A servo motor drives a robot's lifting screw through an HTD 5M belt, 15 mm wide, and this is the wheel on the motor; the screw's wheel has 40 teeth and must turn at 2250 rpm when the motor makes 3000. The shaft points down, 19 mm in diameter with a 6 mm key and an M5 thread in its end; from the motor's face its shoulder is 4 mm down, the belt's middle 31 and the shaft's end 35. Peak torque is 5.4 N m with frequent reversals, the wheel must pass a 60 mm hole with the motor, and a separate disc will close its lower end; 200 a year.

The speeds ask for 40 × 2250 / 3000 = 30 teeth. At that size the peak belt pull is 5.4 / 0.0239 = 226 N, which 6061-T6 aluminium carries easily.

Blank, rim and hub are turned, the keyway is broached and the grooves are milled. A moulded wheel would need a tool that 200 a year won't repay.

The toothed face is 17 mm wide for the 15 mm belt. A 2 mm rim above it, 52.6 mm across, guides the belt and still passes the 60 mm hole.

A 32 mm hub reaches up to the shaft's shoulder and puts the belt in its plane. Over the keyway it keeps 3.3 mm of wall. The whole wheel is 35.5 mm long and stands 4.5 mm past the shaft's end, so the end screw clamps the wheel and not the shaft.

The model, in FreeCAD:

```python
"""Lift motor pulley."""

import math
import FreeCAD as App
import Part
from FreeCAD import Vector

KEYS = {12: (4, 16, 2.5, 1.8), 14: (5, 16, 3, 2.3), 19: (6, 20, 3.5, 2.8), 37: (5, 32, 3, 2.3)}  # DIN 6885: width, length, in shaft, in hub
LEAD_IN = 0.5
LIFT_MOTOR_SHAFT = 19
MOTOR_COLLAR = 4
PAD = 109
BELT_PITCH = 5
BELT_LAND = 0.57
TOOTH_FACE = 17
ROOT_R, TIP_R, FLANK, GROOVE_DEPTH = 1.6, 0.5, 6, 2.2  # the groove of ISO 13050, H5M
LIFT_TEETH = 30
LIFT_BELT_Z = 86
RIM_T = 2
RIM_H = 3
PLATE_T = 8
HUB_D = 32
HIGH = PAD + PLATE_T - MOTOR_COLLAR - LIFT_BELT_Z + TOOTH_FACE / 2  # z = 0 at the free end of the teeth; the rim and the hub follow


def polar(r, angle):
    return Vector(r * math.cos(math.radians(angle)), r * math.sin(math.radians(angle)), 0)


def pitch_radius(teeth):
    return teeth * BELT_PITCH / (2 * math.pi)


def boss(d, z0, z1):
    return Part.makeCylinder(d / 2, z1 - z0, Vector(0, 0, z0))


def seat(shape, d, high, lead=LEAD_IN):
    """A bore that fits, with its lead-in."""
    shape = shape.cut(boss(d, 0, high))
    return shape.cut(Part.makeCone(d / 2, d / 2 + lead, lead, Vector(0, 0, high - lead)))


def hub_keyway(shape, d, z0, z1):
    width, _, _, deep = KEYS[d]
    return shape.cut(Part.makeBox(d / 2 + deep, width, z1 - z0, Vector(0, -width / 2, z0)))


def tip_radius(teeth):
    return pitch_radius(teeth) - BELT_LAND


def groove_side(teeth):
    """The +y side of the groove at +x: where it leaves the tips, the middle of the tip's radius, both ends of its flank, and its root."""
    r, along, across = tip_radius(teeth), polar(1, FLANK), polar(1, FLANK + 90)
    root = Vector(r - GROOVE_DEPTH + ROOT_R, 0, 0)
    start = root + across * (ROOT_R + TIP_R)
    corner = start + along * (math.sqrt((r - TIP_R) ** 2 - start.dot(across) ** 2) - start.dot(along))  # the centre of the tip's radius
    outward = corner * (1 / corner.Length)
    middle = outward - across
    middle = middle * (1 / middle.Length)
    return [
        outward * r,
        corner + middle * TIP_R,
        corner - across * TIP_R,
        root + across * ROOT_R,
        root - Vector(ROOT_R, 0, 0),
    ]


def toothed_wheel(teeth):
    r = tip_radius(teeth)
    *upper, root = groove_side(teeth)
    lower = [Vector(p.x, -p.y, 0) for p in upper]
    pitch = 360 / teeth
    axis = Vector(0, 0, 1)
    next_groove = App.Rotation(axis, pitch).multVec(lower[0])
    tooth = [
        Part.Arc(lower[0], lower[1], lower[2]).toShape(),
        Part.LineSegment(lower[2], lower[3]).toShape(),
        Part.Arc(lower[3], root, upper[3]).toShape(),
        Part.LineSegment(upper[3], upper[2]).toShape(),
        Part.Arc(upper[2], upper[1], upper[0]).toShape(),
        Part.Arc(upper[0], polar(r, pitch / 2), next_groove).toShape(),
    ]
    edges = [edge.rotated(Vector(0, 0, 0), axis, i * pitch) for i in range(teeth) for edge in tooth]
    wheel = Part.Face(Part.Wire(edges)).extrude(Vector(0, 0, TOOTH_FACE))
    return wheel.fuse(boss(2 * (r + RIM_H), TOOTH_FACE, TOOTH_FACE + RIM_T))


wheel = toothed_wheel(LIFT_TEETH)
wheel = wheel.fuse(boss(HUB_D, TOOTH_FACE, HIGH)).removeSplitter()
wheel = seat(wheel, LIFT_MOTOR_SHAFT, HIGH)
wheel = hub_keyway(wheel, LIFT_MOTOR_SHAFT, 0, HIGH)

result = wheel.removeSplitter()
Part.show(result)
```
